The pin carries 200 A from a cable lug into a bushing's sprung socket, and must be replaceable through the connector's open mouth. Lengths start at the lug's flat face.

- Lug: copper, 11 mm thick, tapped M8 × 1.25 right through, countersunk to 8.6 mm. Nothing may stick out behind it.
- Rubber bore in front of the lug: 14.5 mm across for 22 mm. The pin must spin freely in it.
- Bushing: its tip stands at 22.5 mm. Its socket takes a 7.9 mm pin, within 0.05 mm, to 30 mm beyond the tip.
- Tool: a soft 4 mm hexagon key, put in from the bushing's side, that bends at 5 N m.
- Faults: 10 kA for 0.17 s.
- The current should pass through the lug's face, not just the thread.
- Annual quantity 20,000.

The bushing sets the front end: 7.9 mm across, ending at 52.5 mm. That is 49 mm² where it is solid, and 4.1 A/mm², so the metal must conduct well, yet its hexagon must stand the key. Copper CuCr1Zr does both.

Behind it, a 14 mm shank, 18 mm long, guides the pin in the rubber bore with 0.5 mm of play. The shank's shoulder seats on 63 mm² of the lug, outside the countersink. At 5 N m the preload is 5 / (0.2 × 0.008) = 3.1 kN, or 50 MPa on the seat. A relief of 6.3 mm behind the shoulder lets it seat fully, at about 100 MPa of tension. The threaded end is 10.5 mm long and stays inside the 11 mm lug.

The hexagon is 4.06 mm across flats, with room for plating, and 6 mm deep, in a pilot hole 8 mm deep whose end takes the chips of broaching. The pin is turned from bar and silvered. The nose is rounded to 1.2 mm to enter the socket.

The model, in FreeCAD:

```python
"""Contact pin. The shank's face at z = 0 bears on the lug; the 7.9 end enters the bushing's socket."""

import FreeCAD as App
import Part
from FreeCAD import Vector
from math import cos, pi, radians, sin, tan

CUFF_X = -84
CONE_L = 48
PIN_D = 7.9
CUFF_DEPTH = 8
MOUTH_X = CUFF_X + CUFF_DEPTH
PALM_T = 11
THREAD_D = 8
THREAD_L = 10.5
RELIEF_D = 6.3
RELIEF_W = 2
PIN_REACH, SHANK_D, SHANK_L, SHANK_CONE, SHANK_LEAD, NOSE_R = 30, 14, 18, 3, 0.8, 1.2
KEY_AF, KEY_DEPTH, PILOT_D, PILOT_DEPTH, CENTRE_D = 4.06, 6, 4.2, 8, 4.9  # ISO 4762 socket for a soft 4 mm key that bends at 5 N m
THREAD_CHAMFER = 1
DRILL_POINT = 140
SEAT_X = -PALM_T / 2
PIN_L = SEAT_X - MOUTH_X - CONE_L + PIN_REACH


def revolved(*corners):
    """An outline in x and z, turned about the axis."""
    points = [Vector(x, 0, z) for x, z in corners]
    face = Part.Face(Part.makePolygon(points + points[:1]))
    return face.revolve(Vector(0, 0, 0), Vector(0, 0, 1), 360)


def point(d, angle=DRILL_POINT):
    """Length of a drill's point."""
    return d / 2 / tan(radians(angle / 2))


# Pin and lug are both copper and grow alike when hot, so the seat carries the current with no washer between
pin = revolved((0, -THREAD_L), (THREAD_D / 2 - THREAD_CHAMFER, -THREAD_L), (THREAD_D / 2, THREAD_CHAMFER - THREAD_L),
               (THREAD_D / 2, -RELIEF_W), (RELIEF_D / 2, -RELIEF_W), (RELIEF_D / 2, 0), (SHANK_D / 2 - SHANK_LEAD, 0), (SHANK_D / 2, SHANK_LEAD),
               (SHANK_D / 2, SHANK_L), (PIN_D / 2, SHANK_L + SHANK_CONE), (PIN_D / 2, PIN_L), (0, PIN_L))
nose = [e for e in pin.Edges if abs(e.CenterOfMass.z - PIN_L) < 1e-4]
pin = pin.makeFillet(NOSE_R, nose)

# Hexagon for the fitting key, with a lead-in and chip room under it
lead_in = point(CENTRE_D, 60) - point(PILOT_D, 60)
pilot = revolved((0, PIN_L - PILOT_DEPTH - point(PILOT_D)), (PILOT_D / 2, PIN_L - PILOT_DEPTH),
                 (PILOT_D / 2, PIN_L - lead_in), (CENTRE_D / 2, PIN_L), (0, PIN_L))
key_r = KEY_AF / 2 / cos(pi / 6)
hexagon = [Vector(key_r * cos(i * pi / 3), key_r * sin(i * pi / 3), PIN_L) for i in range(6)]
key = Part.Face(Part.makePolygon(hexagon + hexagon[:1])).extrude(Vector(0, 0, -KEY_DEPTH))

result = pin.cut(pilot).cut(key).removeSplitter()
Part.show(result)
```
